- A frame round the rocker switch on the side of a kitchen appliance. It finishes the opening and gives the finger a rim to feel.
- Datum: the housing's flat outer face, whose wall is 2.5 mm thick, with a cut-out of 36 × 19.5 mm, corners 6 mm.
- The switch is pushed in from outside. Its flange is 39 × 22.5 mm and 1.6 mm thick.
- Two snap wedges, one at each end of the switch, are 6 mm wide and 37.2 mm apart over their tips. They catch 3.7 mm behind the flange.
- Flat area available: 70 × 40 mm.
- Finger pressure only; wiped with a damp cloth; live parts behind.
- 100,000 a year.

The switch catches 3.7 mm behind its flange and the wall is 2.5 mm, so a floor of 1.2 mm under the flange fills the grip exactly. The switch then clamps the bezel, which needs no fastener of its own.

It is moulded in flame-retardant ABS, as it touches the switch. The outline is 56 × 34 mm and 3.5 mm high, with sides sloping 20° and a 2.5 mm round on the upper edge, so a cloth passes over it.

The flange lies in a recess of 39.4 × 22.9 mm, 0.7 mm below the rim, and the recess opens outward at 25° to let the finger in. The through hole repeats the cut-out, with a slot of 37.6 × 6.6 mm across it that passes the wedges. All faces open up or down, so a plain two-part mould makes it.

CAD program (OpenSCAD, mm):

```openscad
// Bezel.

$fn = 96;

SWITCH_CUT = [36, 19.5];
SWITCH_R = 6;
BEZEL = [56, 34, 13];  // length, width, corner radius
BEZEL_H = 3.5;
BEZEL_FLOOR = 1.2;
BEZEL_TAPER = 20;
BEZEL_FILLET = 2.5;
RECESS_TAPER = 25;

eps = 0.01;

// Hull of a round corner post, set in the four corners of a length x width
// rectangle; r is the post's radius where it touches the rectangle.
module rounded_rect(length, width, r) {
    hull()
        for (x = [-1, 1], y = [-1, 1])
            translate([x * (length / 2 - r), y * (width / 2 - r), 0])
                children();
}

// Tapered corner post with a rounded top edge
module bezel_corner(r) {
    fillet_z = BEZEL_H - BEZEL_FILLET;
    fillet_x = r - fillet_z * tan(BEZEL_TAPER) - BEZEL_FILLET / cos(BEZEL_TAPER);
    steps = 24;

    rotate_extrude()
        polygon(concat(
            [[0, 0], [r, 0]],
            [for (i = [0 : steps])
                let (a = BEZEL_TAPER + (90 - BEZEL_TAPER) * i / steps)
                [fillet_x + BEZEL_FILLET * cos(a), fillet_z + BEZEL_FILLET * sin(a)]],
            [[0, BEZEL_H]]
        ));
}

module bezel() {
    rounded_rect(BEZEL[0], BEZEL[1], BEZEL[2])
        bezel_corner(BEZEL[2]);
}

module recess() {
    r = SWITCH_R + 1.7;
    translate([0, 0, BEZEL_FLOOR])
        rounded_rect(SWITCH_CUT[0] + 3.4, SWITCH_CUT[1] + 3.4, r)
            cylinder(h = BEZEL_H, r1 = r, r2 = r + BEZEL_H * tan(RECESS_TAPER));
}

module opening() {
    translate([0, 0, -eps])
        rounded_rect(SWITCH_CUT[0], SWITCH_CUT[1], SWITCH_R)
            cylinder(h = BEZEL_H + 2 * eps, r = SWITCH_R);
}

// passes the switch's wedges
module wedge_slot() {
    translate([0, 0, BEZEL_H / 2])
        cube([SWITCH_CUT[0] + 1.6, 6.6, BEZEL_H + 2 * eps], center = true);
}

difference() {
    bezel();
    recess();
    opening();
    wedge_slot();
}
```
